This part carries the lid hinge of a pocket compass on the outside of its round case, radius 23.75 mm. Measured from the case's axis and base, two 2.5 mm rivets enter the wall 7.5 degrees either side of centre, 7.25 mm up; the 3.4 mm hinge pin lies 35.2 mm out and 13 mm up; and the lid's two ears reach 11.8 mm either side of centre, each with a friction spring outside it that fills 0.5 mm and pushes outward with 140 N. Two stop studs with 2.6 mm shanks sit 4.9 mm up, straight below the pin, must end flush outside, and take 160 N each when 25 N presses the open lid's edge, 78 mm beyond the case wall; the compass lives outdoors near a magnetic needle, and 50,000 are needed a year.

The needle rules out steel, and the springs' steady push rules out plastic, so this is a U of 2.5 mm brass C260 strip from a progressive die. The ears are drilled and reamed after bending, each square to its own face, so that the pin holes line up once the ears are parallel.

In use the ears stand 24.6 mm apart inside, which leaves the springs their 0.5 mm a side. That is their place once the pin is in, but a bracket bent so from the start would be too tight for assembly: the springs are 0.7 mm high when free, so the lid's ears with both springs measure 23.6 + 2 x 0.7 = 25 mm, 0.4 mm too much. Both bends therefore stop 6.3 degrees short. That leaves the ears 1.5 mm open, or 26.1 mm apart at the pin, and the lid goes in with 1.1 mm to spare. A hole tilted so far lets only 3.5 x cos 6.3 - 2.5 x sin 6.3 = 3.2 mm through, too little for the pin, so a press first draws the ears in on the springs and holds them parallel while the pin goes in and its ends are peened. The pin's heads then keep them there. Their eyes have a radius of 4.25 mm and keep 2.5 mm of metal round the 3.5 mm pin holes. Each ear runs down past the pin to carry its stud, whose tail spreads into a 3.6 mm countersink and ends flush.

The back follows the case for 9 degrees each way and is 8.5 mm high. Pressing the lid levers it about its edge, 4.25 mm from the rivets: 25 x 78 / 4.25 = 460 N, or 230 N a rivet and 47 MPa. The bends have a 3.5 mm inside radius, 1.4 times the thickness.

The part in CadQuery (millimetres):

```python
"""Case bracket."""

from math import acos, atan2, cos, degrees, hypot, radians, sin
import cadquery as cq

LID_R = 27
LID_Z = 14.7
CASE_R = 23.75
RIVET_Z, BRACKET_H = 7.25, 8.5  # how high the case's rivets lie, and the height of this bracket's back
STRAP_T, HINGE_W, HINGE_Y, EYE_R = 2.5, 29.6, -35.2, 4.25
CASE_STRAP_BEND = 3.5  # inside radius
EAR_LEAN = 6.3  # both bends stop so many degrees short: the ears stand 1.5 open at the pin until a press draws them in
LID_STRAP_BEND = 2  # the tightest that the strip bears
STRAP_ARC = 9  # each half of a bracket's back follows its shell so far
HINGE_Z, LID_STRAP_H = 13, 7.5
PIN_HOLE = 3.5
RIVET_HOLE = 2.6
HINGE_RIVET_ANGLE = 7.5
STOP_HEAD, STOP_SINK = (4, 2.5), 3.6  # two studs, riveted flush, stop the lid when it lies flat
WASHER_GAP = 0.5
EAR_X = HINGE_W / 2 - STRAP_T


def ray(r, angle, centre=(0, 0)):
    a = radians(angle)
    return centre[0] + r * cos(a), centre[1] + r * sin(a)


def ear_start(r, x, bend):
    """The y at which a hinge bracket's ear begins."""
    centre, a = r + STRAP_T + bend, radians(STRAP_ARC)
    flat = (x - bend - centre * sin(a)) / cos(a)
    return flat * sin(a) - centre * cos(a)


def eye_tangent(corner, z, side):
    """Where an ear's edge from that corner meets its eye at height z."""
    dy, dz = corner[0] - HINGE_Y, corner[1] - z
    angle = degrees(atan2(dz, dy) + side * acos(EYE_R / hypot(dy, dz)))
    return ray(EYE_R, angle, (HINGE_Y, z))


LID_STRAP = (LID_R, EAR_X - WASHER_GAP - STRAP_T, LID_STRAP_BEND)
STOP_EDGE = eye_tangent((ear_start(*LID_STRAP), LID_Z + LID_STRAP_H), HINGE_Z, 1)
STOP_Z = HINGE_Z - (EYE_R + STOP_HEAD[0] / 2) * EYE_R / (STOP_EDGE[1] - HINGE_Z)  # under that edge of the lid's ear, turned over

EAR_Y = ear_start(CASE_R, EAR_X, CASE_STRAP_BEND)


def half_back():
    """Right half of the bracket's back, up to its ear."""
    inner, outer = CASE_R, CASE_R + STRAP_T
    bend, centre = CASE_STRAP_BEND, (EAR_X - CASE_STRAP_BEND, EAR_Y)
    end, turn = 270 + STRAP_ARC, 90 + STRAP_ARC
    return (
        cq.Workplane("XY", origin=(0, 0, RIVET_Z))
        .moveTo(0, -inner)
        .threePointArc(ray(inner, 270 + STRAP_ARC / 2), ray(inner, end))
        .lineTo(*ray(bend + STRAP_T, turn, centre))
        .threePointArc(ray(bend + STRAP_T, turn / 2, centre), ray(bend + STRAP_T, EAR_LEAN, centre))
        .lineTo(*ray(bend, EAR_LEAN, centre))
        .threePointArc(ray(bend, turn / 2, centre), ray(bend, turn, centre))
        .lineTo(*ray(outer, end))
        .threePointArc(ray(outer, 270 + STRAP_ARC / 2), (0, -outer))
        .close()
        .extrude(BRACKET_H / 2, both=True)
    )


def ear():
    """The right ear, leaning outward, with its holes for pin and stud. Its lower eye lies at the stop's height."""
    bottom, top = [(EAR_Y, RIVET_Z + s * BRACKET_H / 2) for s in (-1, 1)]
    spare = radians(EAR_LEAN) * (CASE_STRAP_BEND + STRAP_T / 2)  # strip that the short bend leaves straight
    x = EAR_X - CASE_STRAP_BEND  # of the bend's centre
    return (
        cq.Workplane("YZ", origin=(EAR_X, 0, 0))
        .moveTo(EAR_Y + spare, bottom[1])
        .lineTo(*bottom)
        .lineTo(*eye_tangent(bottom, STOP_Z, -1))
        .tangentArcPoint((HINGE_Y - EYE_R, STOP_Z), relative=False)
        .lineTo(HINGE_Y - EYE_R, HINGE_Z)
        .tangentArcPoint(eye_tangent(top, HINGE_Z, 1), relative=False)
        .lineTo(*top)
        .lineTo(EAR_Y + spare, top[1])
        .close()
        .moveTo(HINGE_Y, HINGE_Z)
        .circle(PIN_HOLE / 2)
        .extrude(STRAP_T)
        .faces(">X")
        .workplane(origin=(0, HINGE_Y, STOP_Z))
        .cskHole(RIVET_HOLE, STOP_SINK, 90)
        .translate((0, -spare, 0))
        .rotate((x, EAR_Y, 0), (x, EAR_Y, 1), EAR_LEAN)
    )


rivet_hole = (
    cq.Workplane("XZ", origin=(0, 0, RIVET_Z))
    .circle(RIVET_HOLE / 2)
    .extrude(CASE_R + STRAP_T + 1)
    .rotate((0, 0, 0), (0, 0, 1), HINGE_RIVET_ANGLE)
)

bracket = (
    half_back()
    .union(ear())
    .cut(rivet_hole)
    .mirror("YZ", union=True)
)

result = bracket
```
